- The heart of a hand lever that opens both parking brakes of a mobile robot. One is needed.
- Datum: the pivot, a 10 mm stud. x runs rearward, y up, and angles count from x toward y. Positions are given with the brakes on.
- The lever's top swings rearward by 25 degrees. A fixed 10 mm pin at radius 24, angle 60, must stop it at both ends.
- A sprung 8 mm pin at radius 54, angle 60, comes from the inner side and locks it at both ends. It must hold 800 N, and catch when the lever is nearly home.
- Two brake wires run rearward about 48 below the pivot. Each ends in a 4 mm shank and needs 16 of pull.
- A switch's sprung roller must be pressed in the brakes-on position only, with its front held back to x = 10 at y = -30.
- A hand rod, 8 mm thick, is welded on the outer face at x = -11, from y = 28 up.

One flat plate can do all five jobs. It is 4 mm S355: the laser cuts outline, pivot hole and slot, and the holes for wires and lock are drilled.

The stop pin runs in a curved slot, 11 mm wide, whose ends give exactly 25 degrees. The lock has two 9 mm holes at radius 54. The brakes-on hole is countersunk to 13 mm on the pin's side, so the pin enters about 3 degrees early and draws the lever home. Under the countersink 2 mm of straight hole remain, and 800 N press there with 800 / (8 x 2) = 50 MPa. A rim of radius 65 leaves 6.5 mm of steel outside the holes.

The wires' holes lie at radius 50, at 256 and 264 degrees. Over the throw they move at least 19 mm forward, which leaves 3 mm for slack. The straight rear edge at x = 10 holds the switch's roller down and swings away from it as soon as the lever moves.

The part in OpenSCAD (millimetres):

```openscad
// Lever plate. Its inner face lies on z = 0, and z runs outward.

$fn = 180;
eps = 0.01;

NIPPLE_D = 4;
LEVER_T = 4;
LEVER_TURN = 25;
PIVOT_D = 10;
STOP_R = 24;
STOP_ANGLE = 60;
STOP_PIN_D = 10;
STOP_PLAY = 0.5;
// its 800 N bear 190 N at the hand rod's knob, about 227 from the pivot; the countersink draws the lever home from 3 degrees
LOCK_R = 54;
LOCK_ANGLE = 60;
LOCK_HOLE = 9;
LOCK_LEAD_IN = 13;
QUADRANT_R = 65;
QUADRANT_ARC = [49, 108];
QUADRANT_CORNER = 10;
PLATE_BACK = 10;
LEVER_PLATE = [[-20, 20], [-12, -10], [-20, -54], [2, -57], [PLATE_BACK, -34], [PLATE_BACK, 2], [27, 21]];  // from the quadrant's front round to its rear
PLATE_CORNER = 4;
// right and left wire: they move 19 and 20, of which the brakes need 16
LEVER_ARM = 50;
NIPPLE_ANGLES = [256, 264];

function polar(radius, angle) = radius * [cos(angle), sin(angle)];

// Points on an arc about centre, from one angle to another.
function arc(centre, radius, from, to) =
    let (n = max(1, ceil(abs(to - from) * $fn / 360)))
    [for (k = [0 : n]) centre + polar(radius, from + (to - from) * k / n)];

// Direction of the quadrant's straight side, from the plate's corner to the rim.
function side_angle(corner, rim) = atan2(rim.y - corner.y, rim.x - corner.x);

// Centre of the rounding between that side and the rim; turn is the angle from the side to its inward normal.
function rounding_centre(corner, angle, turn) =
    let (
        u = polar(1, angle),
        p = corner + polar(QUADRANT_CORNER, angle + turn),
        along = p * u
    )
    p + u * (sqrt(along * along - p * p + pow(QUADRANT_R - QUADRANT_CORNER, 2)) - along);

module drill(point, d, depth) {
    translate([point.x, point.y, -eps])
        cylinder(d = d, h = depth + 2 * eps);
}

module outline() {
    rear = LEVER_PLATE[len(LEVER_PLATE) - 1];
    front = LEVER_PLATE[0];
    rear_side = side_angle(rear, polar(QUADRANT_R, QUADRANT_ARC[0]));
    front_side = side_angle(front, polar(QUADRANT_R, QUADRANT_ARC[1]));
    rear_centre = rounding_centre(rear, rear_side, 90);
    front_centre = rounding_centre(front, front_side, -90);
    rim_from = atan2(rear_centre.y, rear_centre.x);
    rim_to = atan2(front_centre.y, front_centre.x);

    // inner corners, then outer ones
    offset(r = -PLATE_CORNER) offset(delta = PLATE_CORNER)
        offset(r = PLATE_CORNER) offset(delta = -PLATE_CORNER)
            polygon(concat(
                arc(rear_centre, QUADRANT_CORNER, rear_side - 90, rim_from),
                arc([0, 0], QUADRANT_R, rim_from, rim_to),
                arc(front_centre, QUADRANT_CORNER, rim_to, front_side + 90),
                LEVER_PLATE
            ));
}

module stop_slot() {
    inset = STOP_PLAY / STOP_R * 180 / PI;
    from = STOP_ANGLE + inset;
    to = STOP_ANGLE + LEVER_TURN - inset;
    r = STOP_PIN_D / 2 + STOP_PLAY;
    polygon(concat(
        arc([0, 0], STOP_R + r, from, to),
        arc(polar(STOP_R, to), r, to, to + 180),
        arc([0, 0], STOP_R - r, to, from),
        arc(polar(STOP_R, from), r, from + 180, from + 360)
    ));
}

module lever_plate_blank() {
    difference() {
        outline();
        circle(PIVOT_D / 2 + 0.1);
        stop_slot();
    }
}

module lock_hole() {
    sink = (LOCK_LEAD_IN - LOCK_HOLE) / 2;
    drill([0, 0], LOCK_HOLE, LEVER_T);
    translate([0, 0, -eps])
        cylinder(r1 = LOCK_LEAD_IN / 2 + eps, r2 = LOCK_HOLE / 2, h = sink + eps);
}

difference() {
    linear_extrude(LEVER_T) lever_plate_blank();
    for (angle = NIPPLE_ANGLES)
        drill(polar(LEVER_ARM, angle), NIPPLE_D, LEVER_T);
    drill(polar(LOCK_R, LOCK_ANGLE + LEVER_TURN), LOCK_HOLE, LEVER_T);
    translate(polar(LOCK_R, LOCK_ANGLE)) lock_hole();
}
```
